Design the moving half of the right-hand hinge of a 3.8 kg folding screen.

Datum: the hinge axis; lid shut; x outward from the drawer's centre, y to the rear, z up.
- Pivot: a journal 5.88 in diameter from x 160.3 to 163.6, where the shaft's head begins. The leaf turns between two bronze washers, each 12 across and 0.8 thick, squeezed with 3.3 kN. The inner washer's outer face is at x 160.8. Friction is 3.75 N m.
- Lid: a flat seat facing down at z 12, x 142 to 213, y -76 to -12, with M3 threads at x 151, y -71, -58 and -45. A sheet below has its inner face at z -4, forward of y -7.
- Stop: at 106 degrees open, a steel edge at x 158 to 160 meets the plane y -10, between z 8 and 13. It must take 19.5 N m.
- Indoors, with regular use; 3,000 a year.

The stop sets the material. Its contact lies about 11 from the axis, so 19.5 N m gives 19.5 / 0.011 = 1,770 N on some 4 mm² of edge, or about 440 MPa. Soft sheet steel would dent. The leaf is 2 mm C45, laser-cut, bent, hardened to about 33 HRC and nickel-plated. The hard faces also suit the bronze washers.

An upright plate carries an eye 12 across, the same as the washers, so they bear fully. The bore is 6.0, finished by drilling, which leaves 0.12 on the journal. Beside the bore the eye has 2 x 3 x 2 = 12 mm², and sees about 150 MPa at the stop.

The foot is bent inward, 22 wide, from y -77 to -10. Its rear end is the stop face. The 3.6 holes leave M3 screws some room. The plate's lower edge stays at z -3, 1 clear of the sheet.

CAD program (CadQuery, mm):

```python
"""Right lid leaf."""

import math

import cadquery as cq

LID_T = 1
BACK_Z = 16
HINGE_X = 158
LEAF_T = 2
LEAF_R = 3
EYE_D = 12
JOURNAL_D = 6
WASHER_T = 0.8
LID_LEAF_X = HINGE_X + LEAF_T + WASHER_T
LEAF_Y, LEAF_W, LEAF_HOLE = (-77, -10), 22, 3.6
SEAT_T = 3
SEAT_HOLES = [(9, 5 + 13 * k) for k in range(3)]
LID_SEAT = (142, LEAF_Y[0] + 1)  # inner front corner
LEAF_SCREWS = [(LID_SEAT[0] + dx, LID_SEAT[1] + dy) for dx, dy in SEAT_HOLES]
LID_FOOT_Z = BACK_Z - LID_T - SEAT_T

seat, e, x = LID_FOOT_Z, LEAF_R + LEAF_T, LID_LEAF_X + LEAF_T

# upright leaf with its hinge eye
side = cq.Workplane("YZ", origin=(LID_LEAF_X, 0, 0))
leaf = (
    side.polyline(
        [(0, -3), (2.5, 4), (LEAF_Y[1], seat - e), (LEAF_Y[0], seat - e), (LEAF_Y[0], 4), (-24, -3)]
    )
    .close()
    .extrude(LEAF_T)
    .union(side.circle(EYE_D / 2).extrude(LEAF_T))
    .cut(side.circle(JOURNAL_D / 2).extrude(LEAF_T))
)

# bend and seat flange
cx, cz = x - e, seat - e  # bend centre
c45 = math.sqrt(0.5)
flange = (
    cq.Workplane("XZ", origin=(0, LEAF_Y[1], 0))
    .moveTo(x - LEAF_W, seat)
    .lineTo(cx, seat)
    .threePointArc((cx + e * c45, cz + e * c45), (x, cz))
    .lineTo(LID_LEAF_X, cz)
    .threePointArc((cx + LEAF_R * c45, cz + LEAF_R * c45), (cx, seat - LEAF_T))
    .lineTo(x - LEAF_W, seat - LEAF_T)
    .close()
    .extrude(LEAF_Y[1] - LEAF_Y[0])
)

screw_holes = (
    cq.Workplane("XY", origin=(0, 0, seat))
    .pushPoints(LEAF_SCREWS)
    .circle(LEAF_HOLE / 2)
    .extrude(LEAF_T, both=True)
)

result = leaf.union(flange).cut(screw_holes)
```
